In a benchtop freeze dryer this pot is the cold trap: it gathers 4 litres of ice, which later melts and drains away, and 200 are needed a year. Measured down its vertical axis from the rim, the rim enters a 223.4 mm seat, 1.5 mm deep, in the flange that carries it; a coil of 9.5 mm tube with a 223.2 mm bore cools the wall from 68.5 to 162.8 mm (tube centres), a 3 mm probe touches the front at 110.8 mm, a 12.7 mm vacuum pipe enters the right side at 31.5 mm, a 12.7 mm drain pipe leaves the centre of the floor, and the surrounding foam ends at 222.5 mm. It bears full vacuum with a margin of 3, runs near -55 °C below a flange close to room temperature, meets water at 50 °C and 70% ethanol, and has to be wiped out by hand.

Vacuum decides the floor. In 1.5 mm sheet a flat one would see 0.75 × 0.101 × 90² / 1.5² = 273 MPa, where a margin of 3 on 316 stainless steel's 205 MPa yield allows 68. Dished to R400, it carries 0.101 × 400 / (2 × 1.5) = 13 MPa as a membrane, and melt water runs to the central drain. Bending at the 20 mm rounded edge is not worked out and needs a pressure test.

The pot is 220 mm inside, so its 223 mm outside slips into both coil and seat. At 196 mm deep, the straight wall ends 165 mm below the rim, just under the centre of the lowest turn, and the volume of 7.1 litres leaves vapour space beside the ice.

The thin wall also limits heat from the flange: 15 W/mK × 1,044 mm² / 62 mm = 0.25 W/K. Spinning gives a smooth, seamless inside that wipes clean, and its formers suit 200 a year. The 12.8 mm hole in the wall is drilled afterwards.

CAD program (build123d, mm):

```python
"""Pot. Its z runs up from the middle of the floor's inside, so the rim is at z = POT_H.

FLANGE_TOP, FLANGE_UNDER, POT_FLOOR and VACUUM_Z are heights above the bench.
"""

from build123d import *

FLANGE_TOP = 332
FLANGE_T = 14
SEAT_DEEP = 1.5
FLANGE_UNDER = FLANGE_TOP - FLANGE_T
POT_D, POT_H, POT_T, POT_R = 220, 196, 1.5, 20  # inside: 7.1 litres
CROWN_R = 400  # the floor is dished, to bear the vacuum and to drain
POT_FLOOR = FLANGE_UNDER + SEAT_DEEP - POT_H
VACUUM_Z = 288
HALF_INCH = (12.7, 1.2, 26)
PLAY = 0.1
RIGHT = Rot(0, 90, 0)
CUT = Mode.SUBTRACT


def pierce(places, d, turn=Rot(), reach=4):
    with Locations(*[Pos(*p) * turn for p in places]):
        Cylinder(d / 2, 2 * reach, mode=CUT)


def pot_form(grow):
    with BuildPart() as form:
        with BuildSketch(Plane.XZ) as section:
            with Locations((0, POT_H)):
                Rectangle(POT_D / 2 + grow, 2 * POT_H, align=(Align.MIN, Align.MAX))
            with Locations((0, CROWN_R)):
                Circle(CROWN_R + grow, mode=Mode.INTERSECT)
            fillet(section.vertices().sort_by_distance((POT_D / 2, 0, 0))[0], POT_R + grow)
        revolve(axis=Axis.Z)
    return form.part


with BuildPart() as pot:
    add(pot_form(POT_T))
    add(pot_form(0), mode=CUT)
    pierce([(0, 0)], HALF_INCH[0] + PLAY)
    pierce([(POT_D / 2, 0, VACUUM_Z - POT_FLOOR)], HALF_INCH[0] + PLAY, RIGHT)

result = pot.part
```
